Each man basket has an entry in one short side. On either side of that entry we need a short piece of middle rail that turns the basket's corner. Two baskets with two pieces each make 120 a year.

Set the datum at the basket's centre. The piece starts at x = 380, y = 0, against the end of the rail from the closed half, a 40 mm square tube. It ends at the entry, x = 225, y = 480. It lies on the upper edge of a 4 mm skirt, 480 above the floor, whose middle line turns the corner with a radius of 120.

A 30 mm square gate post stands on the piece beside the entry, and a second post at x = 380, y = 280. The entry's sliding bar comes to rest on it. A man who leans on the hand rail may push a post outward with 500 N, 580 above the piece's centre. Hands and harnesses rub along it.

The piece continues an existing rail, so it has the same section, 40 × 40 square tube with 3 mm walls. It is bent from S235 in one go, welded in and painted. A mitred corner would add a joint, and an edge where hands run.

The bend follows the skirt, with 120 to the tube's middle. That is three times its width, a moderate bend for square tube. From the first end 360 run straight, and after the bend 35 remain, enough for the 30 mm gate post to stand on a flat face. Left open, the end at the entry would be a mouth 34 mm square with cut edges, where fingers and harnesses can catch and water gets in. So a 3 mm steel plate, 33 mm square with corners rounded to 3 mm as in the mouth, is let in flush with that end, welded all round and ground smooth together with the tube's edges.

The post's push twists the tube: 500 N × 580 mm = 290 N m. Over the closed section that is 290,000 / (2 × 37² × 3) = 35 MPa. An open angle of the same wall would twist far more.

As the section is square and the bend lies in one plane, the piece turned over fits the other side of the entry. There is no left or right hand to stock.

The part in FreeCAD (millimetres):

```python
"""Knee rail. z = 0 is at the tube's middle, 500 above the basket's floor."""

import FreeCAD as App
import Part
from FreeCAD import Vector

BASKET = (800, 1000)
RAIL = 40
RAIL_R = 120
RAIL_LINE = ((BASKET[0] - RAIL) / 2, (BASKET[1] - RAIL) / 2)
ENTRY_W = 450
X = Vector(1, 0, 0)
Y = Vector(0, 1, 0)
Z = Vector(0, 0, 1)


def rounded_square(size, radius):
    """Face in XY, centred on the origin."""
    half = size / 2
    flat = half - radius
    mid = flat + radius * 0.5**0.5
    edges = []
    for i in range(4):
        turn = App.Rotation(Z, 90 * i)
        a, b, c, d = [
            turn.multVec(Vector(x, y, 0))
            for x, y in ((half, -flat), (half, flat), (mid, mid), (flat, half))
        ]
        edges.append(Part.LineSegment(a, b).toShape())
        edges.append(Part.Arc(b, c, d).toShape())
    return Part.Face(Part.Wire(edges))


def rail(end):
    section = rounded_square(RAIL, 6).cut(rounded_square(RAIL - 6, 3)).Faces[0]
    section = section.rotated(Vector(0, 0, 0), X, 90)
    section = section.translated(Vector(RAIL_LINE[0], 0, 0))

    centre = Vector(RAIL_LINE[0] - RAIL_R, RAIL_LINE[1] - RAIL_R, 0)
    bend_start = section.translated(Y * centre.y)
    bend_end = bend_start.rotated(centre, Z, 90)

    side = section.extrude(Y * centre.y)
    bend = bend_start.revolve(centre, Z, 90)
    front = bend_end.extrude(X * (end.x - centre.x))
    return side.multiFuse([bend, front]).removeSplitter()


def knee_rail():
    """A plate, 33 square, shuts the end at the entry. It is drawn with its weld, which fills the gap and bites 1 into the walls."""
    end = Vector(ENTRY_W / 2, RAIL_LINE[1], 0)
    plate = rounded_square(RAIL - 4, 4).rotated(Vector(0, 0, 0), Y, 90)
    plate = plate.translated(end).extrude(X * 3)
    return rail(end).fuse(plate).removeSplitter()


result = knee_rail()
Part.show(result)
```
